Background: the drive shaft of a mortar gun turns in two 6000 ball bearings, pressed on one after the other from the same end. Something must set the distance between their inner rings and turn with them.

Requirements:
- Shaft: 10.01 mm in diameter, ground. The part must pass over it without scratching or force.
- The inner rings' facing sides are 12 mm apart. The outer rings are held at the same distance by a fixed ring with a 24 mm bore.
- The inner rings' faces reach out to about 15 mm in diameter. The rubber shields beyond must not be touched.
- The second bearing is pressed home against this part with about 1.4 kN.
- Speed up to 800 rpm, in a closed, possibly damp space.
- 4,000 a year.

The pressing force, not the running load, sizes this sleeve. With 12.5 mm outside and 10.2 mm inside it has 41 mm² of section, so 1.4 kN makes 34 MPa, which mild steel S235 takes easily.

At 12.5 mm it bears fully on the inner rings and stays well inside the 15 mm where their faces end, so it can't rub on the shields. The 10.2 mm bore gives about 0.1 mm a side over the ground shaft, enough to slide on by hand even after zinc plating.

It is turned, drilled and parted from 13 mm bright bar, then faced to 12 mm. The ends must be square, because the second bearing is pushed hard against them and would otherwise sit crooked. The length equals the gap between the outer rings, so the two bearings don't fight each other.

The part in CadQuery (millimetres):

```python
"""Inner spacer."""

import cadquery as cq

SPACER_L = 12
INNER_SPACER_D, INNER_SPACER_BORE = 12.5, 10.2  # as long as the outer one; the inner rings are pressed home against it

result = (
    cq.Workplane("XY")
    .circle(INNER_SPACER_D / 2)
    .circle(INNER_SPACER_BORE / 2)
    .extrude(SPACER_L)
)
```
